A table top stands on ball-ended rods, each reaching deep into an air piston. This part guides the rod down and hangs the load from the piston. Heights count from its lower end.

- Rod: 8 mm shank, 12 mm ball. The ball rests on a hard plate under the lower end, its centre at 4.5 mm. The rod must lean at least 2.7° each way.
- A cap, M22 × 1 inside, presses that plate against the lower end. Its mouth reaches up to 11 mm and seals on a 20 × 1.5 mm O-ring.
- A stop key of 22.5 mm bore rests on this part at 25.4 mm. Spacer and piston, of 22.2 mm bore, follow up to 68.4 mm; the spacer's foot holds a 22 × 1.5 mm O-ring that seals on this part from 31.4 to 33.4 mm. A 5 mm M22 × 1 ring clamps them.
- While that ring is tightened, only the inside can be reached, from above.
- Load: 750 N, or 1,320 N at the upper stop.
- Surrounded by dry gas at 5.5 bar.
- 1,200 a year.

I turn this from 27 mm hexagon bar. Where the hexagon is left standing, its upper end is the shoulder for the key, and its flats take a spanner while the cap is screwed on. It starts at 12 mm, just above the cap's mouth, so the cap tightens on the plate and not on the hexagon.

The 17 mm bore leaves the rod 4.5 mm to each side at the mouth, 69 mm above the ball's centre. That allows 3.7° of lean.

Deep inside, a broached socket of 14.1 mm takes a 14 mm hexagon key, which holds the well while the ring is tightened. The 12 mm ball still passes through it.

A groove 2 mm wide above the lower thread gives the tool its run-out and seats the cap's O-ring. The spacer's O-ring seals on the plain 22 mm shank above the hexagon.

The thinnest section, under the upper thread, has about 113 mm², so 1,320 N gives 12 MPa. Free-cutting steel is strong enough and machines quickly. Zinc plating protects it.

The model, in build123d:

```python
"""Well."""

from build123d import *

BEAM_H = 76.2
BEAM_WALL = 4.76
PLATE_T = 6
SEAT_PLATE_T = 13
STROKE = 19
PISTON_H = 23
RECESS_DEPTH = 8
LOCK_T = 5
WELL_BORE = 17
EDGE = 0.5
CLAMP_Z = -10
SOCKET_AF, SOCKET_PILOT, SOCKET_L = 14.1, 14.3, 14  # deep in the well, for a 14 mm hexagon key
WELL_THREAD = 22
WELL_AF = 27
WELL_NOSE = 12
NOSE_THREAD_L = 8
RELIEF_W, RELIEF_DEPTH = 2, 0.8  # thread reliefs
CAP_FLOOR = 4
ANVIL_T = 4
KEY_Z = -SEAT_PLATE_T - STROKE - PLATE_T  # heights named _Z count from the top of the housing round the piston, 63.44 above this part's lower end with the piston down
LOCK_Z = CLAMP_Z + PISTON_H - RECESS_DEPTH
CAP_Z = BEAM_WALL - BEAM_H
WELL_Z = CAP_Z + CAP_FLOOR + ANVIL_T
WELL_L, WELL_SHOULDER = LOCK_Z + LOCK_T - WELL_Z, KEY_Z - WELL_Z
UP = (Align.CENTER, Align.CENTER, Align.MIN)
DOWN = (Align.CENTER, Align.CENTER, Align.MAX)


def hexagon(across_flats, z=0):
    with BuildSketch(Plane.XY.offset(z)) as outline:
        RegularPolygon(across_flats / 2, 6, major_radius=False)
    return outline.sketch


def rims(part, d, *heights):
    """The circular edges of diameter d at these heights."""
    return [e for e in part.edges().filter_by(GeomType.CIRCLE)
            if abs(2 * e.radius - d) < 0.01 and any(abs(e.arc_center.Z - z) < 0.01 for z in heights)]


def relief(d, z, depth=RELIEF_DEPTH, width=RELIEF_W):
    """The section of a groove in diameter d, from z upward."""
    with BuildSketch(Plane.XZ) as groove:
        with Locations((d / 2, z)):
            Rectangle(depth, width, align=(Align.MAX, Align.MIN))
    return groove.sketch


with BuildPart() as well:  # takes a ball-ended support rod
    Cylinder(WELL_THREAD / 2, WELL_L, align=UP)
    extrude(hexagon(WELL_AF, WELL_NOSE), WELL_SHOULDER - WELL_NOSE)
    with Locations((0, 0, WELL_L)):
        CounterBoreHole(SOCKET_PILOT / 2, WELL_BORE / 2, WELL_L - SOCKET_L)
    with Locations((0, 0, SOCKET_L)):
        Cone(0, WELL_BORE / 2, 0.3 * WELL_BORE, align=DOWN, mode=Mode.SUBTRACT)
    extrude(hexagon(SOCKET_AF), SOCKET_L, mode=Mode.SUBTRACT)
    chamfer(rims(well, WELL_THREAD, 0, WELL_L) + rims(well, WELL_BORE, WELL_L), EDGE)
    revolve(relief(WELL_THREAD, NOSE_THREAD_L), Axis.Z, mode=Mode.SUBTRACT)

result = well.part
```
